Front plate of the camera hood on a robotic mower. Datum: camera axis at the hood's front surface; u sideways, v up, w forward, mm.
- Hood opening at w 0: corners (±60.4, −30), (±66.8, −15), (±46.4, 28.5), radii 6 to 10; its walls close in by 5° toward the back.
- Camera funnel: rim 2 thick with corners (±49, −25.5), radius 11, and (±41.5, 17), radius 12, its back at w 0; the funnel runs on backward from 2.3 inside the rim's edge, and narrows.
- Light lens: 62 × 9 × 2.3 with round ends, centred at v 24, its back at w 0.
- Light board: front at w −7, two 2.2 mm screws at (±34.5, 22.5).
- About 3 W of heat from the boards behind must get out; a fine mesh goes behind any opening.
- Sun, rain, hose. 20,000 a year.

The plate works in two layers of 2 mm. The front layer overlaps the hood's opening by 2.5 mm all round, which gives a land to bond. The rear layer enters the opening with 0.2 to 0.3 mm to spare and centres the plate.

Round the funnel the front layer is sunk to w 0. There the funnel's rim lies on a 2 mm ledge. The lens has its own pocket with a ledge 1.5 mm wide all round, so both parts bond flat.

The lens pocket's floor lies at w 0.8. With its floor at w 0 the pocket would break through at the top: it reaches v 28.6, and the rear layer ends at v 28.2 to fit the hood's opening. The slit of 0.4 mm would let a hose's water past the lens's bond into the hood, the ledge there would be only 1.2 mm wide, and the strip above the lens would be joined to the plate only at its ends. Now 0.8 mm of the front layer closes the slit. The lens's designer is asked to make the lens 1.5 thick instead of 2.3, with its back at w 0.8, so that its front stays at w 2.3.

The sunk area beside the funnel has seven slots on each side, 2.6 mm high with 2.5 mm bars between. Together they open about 340 mm² for the warm air. Whether that cools the boards enough on a hot day is to be tested. The back of the slotted wall is flat, for the mesh.

Two bosses reach back to w −7 for the light board. ASA stands sunlight, and every feature faces forward or back, so a simple two-part injection mould will do.

The part in CadQuery (millimetres):

```python
"""Camera face."""

import math
import cadquery as cq

SMALL = (2.2, 6.5, 4.2, 1.7, 2.7, 4.8)
FACE = [(62, -32.5, 8), (69.5, -15, 10), (48, 31, 12)]
GRILLE = [(57, -27.5, 9), (65.5, -14, 9), (49, 17.5, 9)]
FUNNEL = [(49, -25.5, 11), (41.5, 17, 12)]
FACE_T = 2
LENS = (62, 9)
LENS_V = 24
LENS_W = 0.8  # the lens pocket's floor: the front layer closes the pocket's top, which reaches past the rear layer
SLOTS, SLOT_V, SLOT_PITCH, SLOT_H = 7, -18.5, 5.1, 2.6
LIGHT_W = -7
LIGHT_HOLES = [(-34.5, 22.5), (34.5, 22.5)]


def tan(degrees):
    return math.tan(math.radians(degrees))


def both(half):
    """A symmetric outline from the corners of its right half."""
    return [*half, *((-x, *rest) for x, *rest in reversed(half))]


def oblong(w, h, r, z0, z1, x=0, y=0):
    """A block with rounded upright edges, from z0 to z1."""
    return cq.Workplane(origin=(x, y, z0)).rect(w, h).extrude(z1 - z0).edges("|Z").fillet(r)


def contour(corners, z=0, grow=0):
    """The closed wire through corners (x, y, radius) at height z, moved outward by grow, ready to extrude."""
    points = [cq.Vector(x, y, z) for x, y, _ in corners]
    profile = cq.Face.makeFromWires(cq.Wire.makePolygon(points, close=True))
    for p, (_, _, r) in zip(points, corners):
        corner = min(profile.Vertices(), key=lambda v: (v.Center() - p).Length)
        profile = profile.fillet2D(r, [corner])
    wire = cq.Workplane(origin=(0, 0, z)).add(profile.outerWire()).toPending()
    return wire.offset2D(grow) if grow else wire


def turn(profile, place):
    """Revolves a profile (r, z) about z, at a place."""
    body = cq.Workplane("XZ").polyline(profile).close().revolve(360, (0, 0), (0, 1))
    return body.translate((*place, 0))


def pin(place, z0, z1, d, draft=0.0):
    """Round boss of diameter d at z0, which narrows toward z1 by the draft."""
    return turn([(0, z0), (d / 2, z0), (d / 2 - abs(z1 - z0) * tan(draft), z1), (0, z1)], place)


def pilot(place, z0, z1, screw):
    """Cored hole for a thread-forming screw, with a lead-in at z0."""
    way, r = math.copysign(1, z1 - z0), screw[3] / 2
    return turn([(0, z0 - way), (r + 0.5, z0 - way), (r + 0.5, z0), (r, z0 + 0.6 * way), (r - abs(z1 - z0) * tan(0.55), z1), (0, z1)], place)


def slot_ends(v):
    """A grille slot runs from the funnel to the rim of the grille."""
    between = lambda a, b: a[0] + (b[0] - a[0]) * (v - a[1]) / (b[1] - a[1])
    return between(*FUNNEL) + 1, min(between(*GRILLE[:2]), between(*GRILLE[1:])) - 3.4


face = (
    contour(both(FACE)).extrude(FACE_T / 2, taper=2)
    .union(contour(both(FACE), FACE_T / 2, -FACE_T / 2 * tan(2)).extrude(FACE_T / 2, taper=40))
    .union(contour(both(FACE), 0, -2.8).extrude(-FACE_T, taper=2))
    .cut(contour(both(GRILLE), FACE_T).extrude(-FACE_T, taper=40))
    .cut(contour(both(FUNNEL), 0, 0.2).extrude(FACE_T))
    .cut(contour(both(FUNNEL), 0, -2).extrude(-FACE_T))
)

for v in (SLOT_V + k * SLOT_PITCH for k in range(SLOTS)):
    u0, u1 = slot_ends(v)
    for side in (-1, 1):
        face = face.cut(oblong(u1 - u0, SLOT_H, 0.8, 1, -FACE_T - 1, side * (u0 + u1) / 2, v))

lens_r = LENS[1] / 2 - 0.1
face = face.cut(oblong(LENS[0] + 0.2, LENS[1] + 0.2, lens_r + 0.1, FACE_T, LENS_W, y=LENS_V))
face = face.cut(oblong(LENS[0] - 3, LENS[1] - 3, lens_r - 1.5, LENS_W, -FACE_T, y=LENS_V))

for place in LIGHT_HOLES:
    face = face.union(pin(place, -FACE_T, LIGHT_W, SMALL[5], 1))
    face = face.cut(pilot(place, LIGHT_W, LIGHT_W + 6.5, SMALL))

result = face
```
